We bore the seat of a pinion's bush through the front of the milling machine's saddle, and the opening that this leaves has to be closed for good. The bush itself is fitted and changed from the other side.

The bore is 26 mm across, in thick cast iron. It is empty from the front face to the end of the bush, 117 mm behind it. Oil that leaks from the bush must stay in, without pressure; coolant and chips must stay out. A flange 84 mm across sits on the same face, its centre 60 mm from the bore's, so please let nothing stand out there. One per machine makes 200 a year.

Nobody has to open this bore again, and no pressure acts on it. A solid disc driven into the bore is therefore enough, without a thread, a seal or a hole for a puller. I turn it from C45 bar and face it to length.

The disc measures 26.05 mm in a 26 mm bore. These 0.05 mm of interference both hold it and close the joint against oil and coolant. It is 8 mm long, so it keeps square while it is driven in, and it stays 109 mm away from the bush. A chamfer of 0.5 mm leads it into the bore; the other end has the same, so it can go in either way round. It sits flush with the saddle's face, clear of the flange beside it.

The model, in build123d:

```python
"""Saddle plug."""

import functools
import math
from build123d import *

CUT = Mode.SUBTRACT
HERE = Location()
PITCH = {3: 0.5, 4: 0.7, 5: 0.8, 6: 1, 8: 1.25, 10: 1.5, 12: 1.75, 16: 2, 20: 2.5, 24: 3}
DRIVE_FIT = 0.05
HEAVY_DRIVE_FIT = 0.08


def outline(points):
    """A sketch through the corners (u, v) or (u, v, radius)."""
    corners, path = [Vector(p[0], p[1]) for p in points], []
    for k, (point, here) in enumerate(zip(points, corners)):
        if len(point) < 3:
            path.append((here,))
            continue
        before, after = (corners[k - 1] - here).normalized(), (corners[(k + 1) % len(corners)] - here).normalized()
        half = math.acos(before.dot(after)) / 2
        leg = point[2] / math.tan(half)
        path.append((here + before * leg, here + (before + after).normalized() * (point[2] / math.sin(half) - point[2]), here + after * leg))
    return joined(path)


def joined(path):
    """A face bounded by corners and three-point arcs, with straight lines between them."""
    edges = []
    for this, following in zip(path, path[1:] + path[:1]):
        if len(this) == 3:
            edges.append(Edge.make_three_point_arc(*this))
        if (Vector(this[-1]) - Vector(following[0])).length > 1e-5:
            edges.append(Edge.make_line(this[-1], following[0]))
    return Face(Wire(edges))


def pattern(solid, seats, mode):
    add([solid.moved(seat) for seat in (seats if isinstance(seats, list) else [seats])], mode=mode)


def rod(d, z0, z1, seats=HERE, mode=Mode.ADD):
    pattern(Solid.make_cylinder(d / 2, z1 - z0, Plane.XY.offset(z0)), seats, mode)


def bore(d, z0, z1, seats=HERE):
    rod(d, z0, z1, seats, CUT)


def turned(points, seats=HERE, mode=Mode.ADD):
    """A profile (radius, z) revolved about each seat's axis."""
    pattern(Solid.revolve(outline(points).moved(Plane.XZ.location), 360, Axis.Z), seats, mode)


def stepped(start, *steps, hole=0, edge=0.5, seats=HERE, mode=Mode.ADD):
    """A shaft or bore from start, in steps of (diameter, up to z); a shaft is chamfered at both ends."""
    edge, points, z = edge * (mode != CUT), [], start
    for d, end in steps:
        points, z = points + [(d / 2, z), (d / 2, end)], end
    if edge:
        points = [(points[0][0] - edge, start), (points[0][0], start + edge), *points[1:-1], (points[-1][0], z - edge), (points[-1][0] - edge, z)]
    r, lead_in = hole / 2, edge * (hole > 0)
    turned([(r + lead_in, start), *points, (r + lead_in, z), *([(r, z - lead_in), (r, start + lead_in)] if lead_in else [])], seats, mode)


def tapped(seats, d, depth, pitch=None):
    """Blind threads, with the core drill's run-out and point."""
    pitch = pitch or PITCH[d]
    core, drilled_to = (d - pitch) / 2, depth + 2 * pitch
    turned([(0, 0), (d / 2, 0), (d / 2, -depth), (core, -depth), (core, -drilled_to), (0, -drilled_to - 0.6 * core)], seats, CUT)


@functools.cache
def make_plug(d, long, recess=0, centred=False):
    """Closes a bore flush: its outer face lies on z = 0, and it reaches into the bore to z = -long."""
    with BuildPart() as plug:
        stepped(-long, (d + (DRIVE_FIT if d < 50 else HEAVY_DRIVE_FIT), 0))
        if recess:
            bore(recess, -long, 2 - long)
        if long > 15:
            tapped(HERE, 6, 8)  # for the puller
        if centred:
            turned([(0, -3), (1.75, 0), (0, 0)], mode=CUT)
    return plug.part


result = make_plug(26, 8)
```
